Carries a heat press's clamp from its column. Distances are from the column's axis; depths are from the arm's top face.

- Column: 47.9 mm across; its top is 40 mm deep at mid-setting. The arm turns on it and slides 16 mm each way.
- Clamp: flat face 213 mm in front, four M8 bolts on a 41.4 mm square centred 17 mm deep.
- Load: 1.7 kN upwards, 245 mm in front; 3.3 kN in misuse.
- Adjusting spindle, 14 mm, through the top. Its 28 mm bearing pushes up at 8 mm deep; a 28 mm washer bears down at 1.5 mm deep.
- Control box: two M6 screws, 33 mm behind, 30 and 100 mm deep. Its side wall stands 30.5 mm to the right.
- Lock screw: M8, from behind, 130 mm deep.
- Hot cover: comes within 50 mm in front, from 139 mm deep downwards.
- 4,000 a year. Keep it light.

A long overhang, a bore and several mounting faces in one light piece suit an aluminium casting. I use A356, gravity die-cast and brought to T6, then bored, faced, tapped and powder-coated.

The sleeve is 58 mm across and 161 mm long, which clears the hot cover. Its bore is finished to 48 mm over 146 mm. The web is 14 mm thick and arched underneath. Its worst section, about 130 mm from the load, is 34 mm deep: 221 N·m / 2.5 cm³ = 88 MPa against a yield of 185. At 3.3 kN it comes close to yield, so misuse has little margin.

Shallow pockets thin the web to 11 mm between its edges and ribs, where bending needs metal least. The clamp's pad is 13 mm thick at the bolts for thread length, and 6 mm between them. The die parts on the middle plane, with 2 degrees of draft and 3 in the pockets.

CAD program (FreeCAD, mm):

```python
"""Arm."""

from math import radians, tan

import FreeCAD as App
import Part
from FreeCAD import Vector

SIDES = -1, 1
DRAFT = 2
PIVOT_Z = 346
CLAMP_Y = 32
CLAMP_DROP = 45
BOLT_PITCH = 41.4
CLAMP_BOLTS = [(s * BOLT_PITCH / 2, e * BOLT_PITCH / 2 - CLAMP_DROP) for s in SIDES for e in SIDES]
COLUMN_Y = 245
BORE = 48
ARM_TOP, SLEEVE_D, SLEEVE_L, CAP_W, CAP_T, RECESS_D, RECESS, JOURNAL_HOLE = 318, 58, 161, 60, 8, 31, 1.5, 15
WEB_T, WEB_RISE, WEB_ROOT, FRAME, POCKET, ARM_RIBS = 14, 12, -45, 7, 1.5, (-142, -104, -67)
POCKET_END, POCKET_DRAFT, FLAT_L = -17, 3, 100
ARCH, ARCH_R, MID_RIB, MID_RIB_R = (-153, -198), 174, (-175, -539), 532
PAD_Y, PAD_W, PAD_T, PAD_BOSS = CLAMP_Y - COLUMN_Y, 58, 6, 13
PAD_HOLES = [(x, z + PIVOT_Z - ARM_TOP) for x, z in CLAMP_BOLTS]
ROUGH_BORE, BORE_L = 47.5, 146
BACK_Y, BACK_HOLES, BACK_THREAD, LOCK_Z, LOCK_Y = 33, (-30, -100), 12, -130, 37

X_AXIS = Vector(1, 0, 0)
Y_AXIS = Vector(0, 1, 0)


def mirrored(half):
    """A closed outline from its right half."""
    return half + [(-x, y) for x, y in reversed(half) if x]


def closed(points):
    """A closed polygon through the points."""
    return Part.makePolygon(points + points[:1])


def side_view(*points):
    """A closed outline on x = 0 from (y, z) corners."""
    return closed([Vector(0, y, z) for y, z in points])


def plan_prism(points, z, height):
    """A prism along z from (x, y) corners."""
    return Part.Face(closed([Vector(x, y, z) for x, y in points])).extrude(Vector(0, 0, height))


def upright_edges(shape):
    """The edges of a straight prism that run along z."""
    return [e for e in shape.Edges if e.BoundBox.ZLength > 1]


def drafted(outline, length, draft=DRAFT):
    """A sharp-cornered prism along x with drafted sides, and its mirror image."""
    end = outline.makeOffset2D(-length * tan(radians(draft)), 2).Wires[0]
    prism = Part.makeLoft([outline, end.translated(Vector(length, 0, 0))], True)
    return prism.fuse(prism.mirror(Vector(0, 0, 0), X_AXIS))


def arm_plan(inset):
    """Web and sleeve seen from above, with the blends at the sleeve and at the pad."""
    web = WEB_T / 2 - inset
    height = 2 * SLEEVE_L
    plan = Part.makeCylinder(SLEEVE_D / 2 - inset, height, Vector(0, 0, -SLEEVE_L))
    plan = plan.fuse(Part.makeBox(2 * web, -PAD_Y - 1, height, Vector(-web, PAD_Y + 1, -SLEEVE_L)))
    plan = plan.fuse(
        Part.makeBox(2 * web + 22, 3, height, Vector(-web - 11, PAD_Y + PAD_T - 2.5, -SLEEVE_L))
    ).removeSplitter()
    plan = plan.makeFillet(
        20 + inset,
        [e for e in upright_edges(plan) if -SLEEVE_D < e.CenterOfMass.y < -1],
    )
    return plan.makeFillet(
        10,
        [
            e for e in upright_edges(plan)
            if PAD_Y + PAD_T < e.CenterOfMass.y < -SLEEVE_D and abs(e.CenterOfMass.x) < WEB_T
        ],
    )


def sleeve_seat(y, z, length):
    """A flat-topped boss on the back of the sleeve, blended into it."""
    low, high = z - length / 2, z + length / 2
    inner = BORE / 2 - 3
    seat = Part.makeCylinder(SLEEVE_D / 2 - 0.5, SLEEVE_L, Vector(0, 0, -SLEEVE_L))
    seat = seat.fuse(Part.makeBox(18, y + 1, SLEEVE_L, Vector(-9, 0, -SLEEVE_L))).removeSplitter()
    seat = seat.makeFillet(
        4,
        [e for e in upright_edges(seat) if 1 < e.CenterOfMass.y < SLEEVE_D / 2],
    )
    return seat.common(drafted(side_view((inner, low), (y, low), (y, high), (inner, high)), BORE / 2))


def make_arm_casting(stock):
    """The arm before it is machined; the die parts on x = 0."""
    front, half, top = PAD_Y - stock - 1, CAP_W / 2, WEB_RISE + 0.5
    low = PAD_HOLES[0][1] - FRAME - 2
    corner = half * tan(radians(22.5))

    # top edge and bevelled arch, drafted from the parting
    bevel = [(CAP_W, 0), (CAP_W, ARCH_R + CAP_W), (WEB_T / 2 - 1.5, ARCH_R + 0.2), (0, ARCH_R)]
    arch_centre = Vector(0, *ARCH)
    arch = Part.Face(
        closed([arch_centre + Vector(x, y, 0) for x, y in mirrored(bevel)])
    ).revolve(arch_centre, X_AXIS, 360)
    side = drafted(
        side_view(
            (front, top), (PAD_Y + PAD_BOSS, top), (WEB_ROOT, 0.5),
            (CAP_W, 0.5), (CAP_W, -SLEEVE_L), (front, -SLEEVE_L),
        ),
        half + 1,
    ).cut(arch)

    # pockets, drafted from their floors
    floor = WEB_T / 2 - POCKET
    pocket_floors = Part.Face(closed([
        Vector(floor, y, z) for y, z in [
            (PAD_Y + PAD_BOSS + 4, WEB_RISE - FRAME), (WEB_ROOT, -FRAME), (POCKET_END, -FRAME - 3),
            (POCKET_END, -45), (PAD_Y + PAD_BOSS + 4, -45),
        ]
    ]))
    arch_frame = Part.makeCylinder(ARCH_R + FRAME, 2, Vector(floor + 1, *ARCH), -X_AXIS)
    mid_centre = Vector(floor + 1, *MID_RIB)
    mid_rib = Part.makeCylinder(MID_RIB_R + FRAME / 2, 2, mid_centre, -X_AXIS).cut(
        Part.makeCylinder(MID_RIB_R - FRAME / 2, 2, mid_centre, -X_AXIS)
    )
    pocket_floors = pocket_floors.cut(arch_frame).cut(mid_rib)
    for y in ARM_RIBS:
        pocket_floors = pocket_floors.cut(
            Part.makeBox(2, FRAME - 1, SLEEVE_L, Vector(floor - 1, y - (FRAME - 1) / 2, -SLEEVE_L / 2))
        )

    cap_z = CAP_T + 0.5
    cap = plan_prism(
        mirrored([
            (0, WEB_ROOT - 12), (WEB_T / 2 + 1, WEB_ROOT + 4), (corner, -half - 1),
            (half, -corner), (half, corner), (corner, half), (0, half + 0.5),
        ]),
        -CAP_T - 1,
        2 * (CAP_T + 1),
    ).common(drafted(
        side_view((-2 * CAP_W, -cap_z), (2 * CAP_W, -cap_z), (2 * CAP_W, cap_z), (-2 * CAP_W, cap_z)),
        half + 1,
    ))

    # the cap's right facet runs down beside the control box
    flat = plan_prism(
        [(half, -corner), (half, corner), (half - 12, corner + 9), (half - 12, -corner - 9)],
        -SLEEVE_L,
        SLEEVE_L,
    ).common(drafted(
        side_view((-half, -FLAT_L), (half, -FLAT_L), (half, FLAT_L), (-half, FLAT_L)),
        half + 1,
    ))

    sleeve = Part.makeCylinder(SLEEVE_D / 2, SLEEVE_L - CAP_T / 2, Vector(0, 0, -SLEEVE_L))
    arm = arm_plan(0).fuse(flat).fuse(cap).common(side).fuse(sleeve)
    web = arm_plan(POCKET)
    for face in pocket_floors.Faces:
        arm = arm.cut(drafted(face.OuterWire, half, -POCKET_DRAFT).cut(web))

    # pad for the clamp, thicker at the bolts
    thin, thick, band = PAD_Y + PAD_T + 1, PAD_Y + PAD_BOSS + 1, 2 * FRAME + 4
    pad = drafted(
        side_view(
            (front, top), (thick, top), (thick, top - band), (thin, top - band - 2),
            (thin, low + band + 2), (thick, low + band), (thick, low), (front, low),
        ),
        PAD_W / 2,
    )
    arm = arm.fuse(pad)
    # for the control box
    arm = arm.fuse(sleeve_seat(BACK_Y + stock, sum(BACK_HOLES) / 2, BACK_HOLES[0] - BACK_HOLES[1] + 20))
    # for the lock screw
    return arm.fuse(sleeve_seat(LOCK_Y, LOCK_Z, 18))


back_l = -2 * (BACK_HOLES[1] - 12)
sleeve_end = Vector(0, 0, -SLEEVE_L)
cap_face = Vector(0, 0, 1)
down = Vector(0, 0, -1)

cuts = [
    Part.makeBox(4 * CAP_W, CAP_W, 4 * CAP_W, Vector(-2 * CAP_W, PAD_Y - CAP_W, -2 * CAP_W)),
    Part.makeBox(CAP_W, 5, back_l, Vector(-CAP_W / 2, BACK_Y, -back_l / 2)),
    Part.makeCylinder(ROUGH_BORE / 2, SLEEVE_L - CAP_T, sleeve_end),
    Part.makeCylinder(BORE / 2, BORE_L, sleeve_end),
    Part.makeCylinder(RECESS_D / 2, RECESS + 1, cap_face, down),
    Part.makeCylinder(JOURNAL_HOLE / 2, 2 * CAP_T, cap_face, down),
]
cuts += [Part.makeCylinder(4, PAD_BOSS + 2, Vector(x, PAD_Y, z), Y_AXIS) for x, z in PAD_HOLES]
cuts += [Part.makeCylinder(3, BACK_THREAD, Vector(0, BACK_Y, z), -Y_AXIS) for z in BACK_HOLES]
cuts.append(Part.makeCylinder(4, 16, Vector(0, LOCK_Y, LOCK_Z), -Y_AXIS))

result = make_arm_casting(1)
for tool in cuts:
    result = result.cut(tool)
result = result.removeSplitter()
Part.show(result)
```
